We need the cover for a 96-well cell culture plate. Datum: centre of the plate's flat top, z up.

The plate's body is 123.8 x 81.2 mm at z = 0 and grows 1° a side down to a flange at z = -11.94. Its +x, -y corner is cut 5.7 mm. A flat border surrounds a 109 x 73 field, 1 deep, where well rims rise to z = 0: 12 x 8, 9 mm pitch, centred, mouths 6.96, outside 8.36.

Another plate stands on top. Its base is 127.76 x 85.48 outside, with an opening 125.3 x 82.7, 1.4 deep, chamfered 0.2 at the mouth. Seven filled plates press with 6.3 N, a pen at x = 58 with 3 N.

Carbon dioxide must get in, medium must not dry out, and drops must stay over their own wells. It fits one way only. Robots place to 0.5 mm. See-through, 37 °C and humid, ethanol wipe, irradiated. Straight-opening tools; 2,000,000 a year.

Air has to pass, so the lid lies loose on feet and does not seal. Five corner pads and six cams, 1.0 mm tall, stand on the border. The pads lie outside the pen's position, so the lid does not tip.

Clear medical polystyrene, injection moulded, gives the view and stands irradiation. The cover is 1.4 mm thick and feeds a 1.2 mm skirt. The skirt follows the body and its cut corner with 0.5 mm of play a side, and its chamfered mouth opens to 1.1 mm a side for the robots.

A baffle rib round the wells leaves a 0.3 mm slit, which slows drying. A ring 0.5 mm high over each well keeps its drops apart and hangs 0.5 mm clear of the rim.

On top, a 1.2 mm boss enters the next base, which stands on the ledge round it. Eight lugs with sloped lead-ins centre that base, with 0.25 mm a side. A chamfer inside keeps the neck behind the boss at 1.0 mm.

The model, in CadQuery:

```python
"""Lid. Origin: middle of the skirt's lower edge."""

from math import atan, degrees, radians, sqrt, tan
import cadquery as cq

DRAFT = 1  # degrees, on the skirt and the lugs' lands
SLOPE = tan(radians(DRAFT))
BLEND = 0.3  # on the edges of the room inside, except at the mouth
BODY_L = 123.8
BODY_W = 81.2
BODY_CUT = 5.7  # keyed corner by well H12
COLUMNS, ROWS, PITCH = 12, 8, 9
LID_PLAY = 0.5  # a side, over the upper body
SKIRT = 1.2
MOUTH = 0.5  # lead-in of the skirt
LID_R = 1.2
COVER = 1.4
HAUNCH = 1.2  # chamfer from skirt to cover, behind the bevel
OVERLAP = 6.5  # skirt below the plate's top
BEVEL = 0.9  # across
BOSS_H = 1.2
LEDGE_R = 0.1  # outer edge of the ledge that the next plate stands on
LUG_LEAD = 0.6
LEAD_RISE = 1.5  # height for each mm across, steep enough for a plate to slide home by its weight
LUG_W, LUG_X, LUG_Y = 0.7, 40.4, 21.5
RING_ID, RING_OD = 8.1, 9.4
RING_H = 0.5
BEAD_DRAFT = 8  # degrees, on rings, baffle, cams and pads
BAFFLE_L, BAFFLE_W, BAFFLE_R = 114.2, 77.3, 1.0  # on its centre line
BAFFLE_T, BAFFLE_SHIFT = 0.8, -2.1
BAFFLE_H = 0.7
CAM_L, CAM_W, CAM_X = 1.4, 1.0, 36
PAD_D, PAD_INSET = 1.4, 0.9  # inside each corner of the upper body
VENT = 0.3  # gas slit that cams and pads leave under the baffle
BOSS_L, BOSS_W = BODY_L + 2 * LID_PLAY, BODY_W + 2 * LID_PLAY
HEADROOM = BAFFLE_H + VENT
CEILING_Z = OVERLAP + HEADROOM
LID_H = CEILING_Z + COVER
LEDGE_Z = LID_H - BOSS_H


def keyed_corners(grow):
    """Corners of the upper body's outline with its cut corner, grown on every side."""
    x, y = BODY_L / 2 + grow, BODY_W / 2 + grow
    cut = BODY_CUT + grow * (2 - sqrt(2))
    return [(-x, -y), (x - cut, -y), (x, cut - y), (x, y), (-x, y)]


def keyed_outline(grow, radius=0):
    """The upper body's outline with its cut corner, grown on every side."""
    corners = keyed_corners(grow)
    outline = cq.Sketch().polygon(corners + corners[:1])
    if radius:
        outline = outline.vertices().fillet(radius)
    return outline


def on_sides(length, width, xs, ys):
    """Places at xs on a rectangle's long sides and at ys on its short ones, each with +x pointing outward."""
    up = (0, 0, 1)
    return ([cq.Location((x, side * width / 2, 0), up, side * 90) for x in xs for side in (1, -1)]
            + [cq.Location((side * length / 2, y, 0), up, 90 - side * 90) for y in ys for side in (1, -1)])


def hanging(outline, depth):
    """A drafted prism that hangs down from the outline's workplane."""
    return outline.extrude(depth, taper=BEAD_DRAFT).mirror("XY", outline.plane.origin.toTuple())


def condensation_ring():
    """One ring, hanging from the ceiling."""
    lean = RING_H * tan(radians(BEAD_DRAFT))
    return (
        cq.Workplane("XZ")
        .polyline([(RING_ID / 2, 0), (RING_ID / 2 + lean, -RING_H),
                   (RING_OD / 2 - lean, -RING_H), (RING_OD / 2, 0)])
        .close()
        .revolve(360, (0, 0, 0), (0, 1, 0))
    )


def baffle_rib():
    """The rib round the rings, hanging from the ceiling."""
    tip = BAFFLE_T - 2 * BAFFLE_H * tan(radians(BEAD_DRAFT))

    def frame(grow):
        return (
            cq.Sketch()
            .rect(BAFFLE_L + 2 * grow, BAFFLE_W + 2 * grow)
            .vertices()
            .fillet(BAFFLE_R + grow)
        )

    outside = hanging(cq.Workplane("XY").placeSketch(frame(BAFFLE_T / 2)), BAFFLE_H)
    inside = (
        cq.Workplane("XY", origin=(0, 0, -BAFFLE_H))
        .placeSketch(frame(-tip / 2))
        .extrude(BAFFLE_H, taper=BEAD_DRAFT)
    )
    return outside.cut(inside)


def stacking_lug():
    """One lug, about the foot of the bevel: a short upright land under a long lead-in."""
    land = BOSS_H - LUG_LEAD * LEAD_RISE
    return (
        cq.Workplane("XZ")
        .polyline([(-BEVEL, 0), (0, 0), (-land * SLOPE, land), (-LUG_LEAD, BOSS_H), (-BEVEL, BOSS_H)])
        .close()
        .extrude(LUG_W / 2, both=True)
    )


def lid_room():
    """The room in the lid, chamfered so that the neck behind the bevel is nearly as thick as the skirt."""
    return (
        cq.Workplane("XY")
        .placeSketch(keyed_outline(LID_PLAY + OVERLAP * SLOPE))
        .extrude(CEILING_Z, taper=DRAFT)
        .faces(">Z").edges().chamfer(HAUNCH)
        .edges("not <Z").fillet(BLEND)
    )


# Skirt, with the ledge that the next plate stands on
lid = (
    cq.Workplane("XY")
    .placeSketch(keyed_outline(LID_PLAY + SKIRT + LEDGE_Z * SLOPE, LID_R))
    .extrude(LEDGE_Z, taper=DRAFT)
    .faces(">Z").edges().fillet(LEDGE_R)
)

# Stacking boss, and eight lugs on its bevel that guide the next plate in and keep it from sliding
boss = (
    cq.Workplane("XY", origin=(0, 0, LEDGE_Z))
    .placeSketch(keyed_outline(LID_PLAY))
    .extrude(BOSS_H, taper=degrees(atan(BEVEL / BOSS_H)))
)
lug = stacking_lug().val()
lugs = (
    cq.Workplane("XY", origin=(0, 0, LEDGE_Z))
    .pushPoints(on_sides(BOSS_L, BOSS_W, (-LUG_X, LUG_X), (-LUG_Y, LUG_Y)))
    .eachpoint(lambda place: lug.moved(place), True)
)
lid = lid.union(boss).union(lugs)

# Cored out from below, with a lead-in at the mouth
lid = lid.cut(lid_room())
lid = lid.newObject(lid.faces("<Z").val().innerWires()).edges().chamfer(MOUTH)

# Baffle rib and its six spacer cams, which rest on the plate's border
baffle_plane = cq.Workplane("XY", origin=(BAFFLE_SHIFT, 0, CEILING_Z))
long_side_cams = hanging(baffle_plane.rarray(2 * CAM_X, BAFFLE_W, 2, 2).rect(CAM_L, CAM_W), HEADROOM)
short_side_cams = hanging(
    cq.Workplane("XY", origin=(BAFFLE_SHIFT, 0, CEILING_Z))
    .pushPoints([(-BAFFLE_L / 2, 0), (BAFFLE_L / 2, 0)])
    .rect(CAM_W, CAM_L),
    HEADROOM,
)
lid = (
    lid.union(baffle_rib().translate((BAFFLE_SHIFT, 0, CEILING_Z)))
    .union(long_side_cams)
    .union(short_side_cams)
)

# A pad in each of the five corners, so that the lid lies still under a finger or a pen
pads = hanging(
    cq.Workplane("XY", origin=(0, 0, CEILING_Z))
    .pushPoints(keyed_corners(-PAD_INSET))
    .circle(PAD_D / 2),
    HEADROOM,
)
lid = lid.union(pads)

# Condensation rings, one above each well
ring = condensation_ring().val()
rings = (
    cq.Workplane("XY", origin=(0, 0, CEILING_Z))
    .rarray(PITCH, PITCH, COLUMNS, ROWS)
    .eachpoint(lambda place: ring.moved(place), True)
)
lid = lid.union(rings)

result = lid
```
